This part joins a clamped wire to a circuit board inside a plastic terminal. Heights are from the board's top face; distances are from the screw's axis, with the wire entering at the front.

- Board: 1.6 mm thick, plated hole of 1.7 mm on the axis, wave soldered; at most 3 mm may project below.
- Screw: its flat 2 mm point presses down at height 5.8 with 850 N. A steel cage presses the wire up against the contact, opposite the point, with the same force.
- Wire space: heights 2.5 to 5.0 stay free from the front to 2.5 mm behind the axis.
- Cage: 4.0 mm long, centred on the axis, window 2.6 wide and 3.5 high. It is put on over one end of the contact, and when open its underside needs a rest at height 1.4.
- Housing: PA6, loaded from below. Slots 2.12 mm wide reach 3.1 mm forward up to height 8.0, and 4.3 mm back up to 5.8. The contact must stay in unaided.
- Dry cabinet, under 0.1 A.
- 520,000 a year.

The wire has to be squeezed against a fixed bar between heights 5.0 and 5.8, so the strip is 0.8 mm thick. Brass C260 conducts, bends and solders well. At 520,000 a year a progressive die pays, and tin over nickel keeps the pin solderable.

One strip with four bends does every job. At the front a lip turns up to 8.0; it is 3.0 mm high from the arm's underside, so the 3.5 mm window passes over it. Behind the wire a leg goes down, and a foot returns under the cage with its top at 1.4, which is the rest asked for. The foot ends in a pin on the axis, right under the screw's push.

The strip is 2.2 mm wide, 0.2 mm clear of the cage on each side and a light press in the slots. Barbs on lip and leg measure 2.5 mm across and bite 0.19 mm into each side. They slope so that the part goes up easily and resists coming down. The pin, 1.2 x 0.8 mm, is 1.44 mm across its corners, which suits the 1.7 mm hole. Shoulders beside it stand on the board.

The model, in CadQuery:

```python
"""Contact. Bent strip: the arm lies in the cage, lip and leg hold in the housing, the foot returns to the pin under the screw."""

import cadquery as cq

BACK = 5.2
CONTACT_W, CONTACT_T, CONTACT_R, CONTACT_TOP, CONTACT_BACK = 2.2, 0.8, 0.65, 5.8, 4.3
LIP_FRONT, LIP_TOP, PIN_W, PIN_L, PIN_TIP, LEAD_IN = 3.1, 8, 1.2, 4, 0.6, 0.4
BARB, BARB_H, LEG_BARB_Z, LIP_BARB_Z = 0.15, 0.8, 3, 6.7
FLOOR_T = 1.1
STROKE = 2.5
CAGE_FLOOR = CONTACT_TOP - CONTACT_T - STROKE
FOOT_TOP = CAGE_FLOOR - FLOOR_T

half = CONTACT_T / 2
edge = CONTACT_W / 2

# Corners of the bends, as (y, z): lip to arm, arm to leg, leg to foot, foot to pin
outer = [(-LIP_FRONT, CONTACT_TOP - CONTACT_T), (CONTACT_BACK, CONTACT_TOP),
         (CONTACT_BACK, FOOT_TOP - CONTACT_T), (-half, FOOT_TOP)]
inner = [(CONTACT_T - LIP_FRONT, CONTACT_TOP), (CONTACT_BACK - CONTACT_T, CONTACT_TOP - CONTACT_T),
         (CONTACT_BACK - CONTACT_T, FOOT_TOP), (half, FOOT_TOP - CONTACT_T)]

contact = (
    cq.Workplane("YZ")
    .polyline([
        (-LIP_FRONT, LIP_TOP), outer[0], inner[1], inner[2], outer[3], (-half, -PIN_L),
        (half, -PIN_L), inner[3], outer[2], outer[1], inner[0], (CONTACT_T - LIP_FRONT, LIP_TOP),
    ])
    .close()
    .extrude(edge, both=True)
)
for corners, radius in ((outer, CONTACT_R + CONTACT_T), (inner, CONTACT_R)):
    for y, z in corners:
        contact = contact.edges(cq.selectors.NearestToPointSelector((0, y, z))).fillet(radius)

# Pin, the shoulders that stand on the board, and the lip's lead-in
front_view = (
    cq.Workplane("XZ")
    .polyline([
        (0, -PIN_L), (PIN_TIP / 2, -PIN_L), (PIN_W / 2, LEAD_IN - PIN_L), (PIN_W / 2, 0), (edge, 0),
        (edge, LIP_TOP - LEAD_IN), (edge - LEAD_IN, LIP_TOP), (0, LIP_TOP),
    ])
    .mirrorY()
    .extrude(BACK, both=True)
)
contact = contact.intersect(front_view)

# One pair of barbs behind the screw and one before it
for y, z in ((CONTACT_BACK, LEG_BARB_Z), (CONTACT_T - LIP_FRONT, LIP_BARB_Z)):
    barbs = (
        cq.Workplane("XZ", origin=(0, y, 0))
        .polyline([(-edge - BARB, z), (edge + BARB, z), (edge, z + BARB_H), (-edge, z + BARB_H)])
        .close()
        .extrude(CONTACT_T)
    )
    contact = contact.union(barbs)

result = contact
```
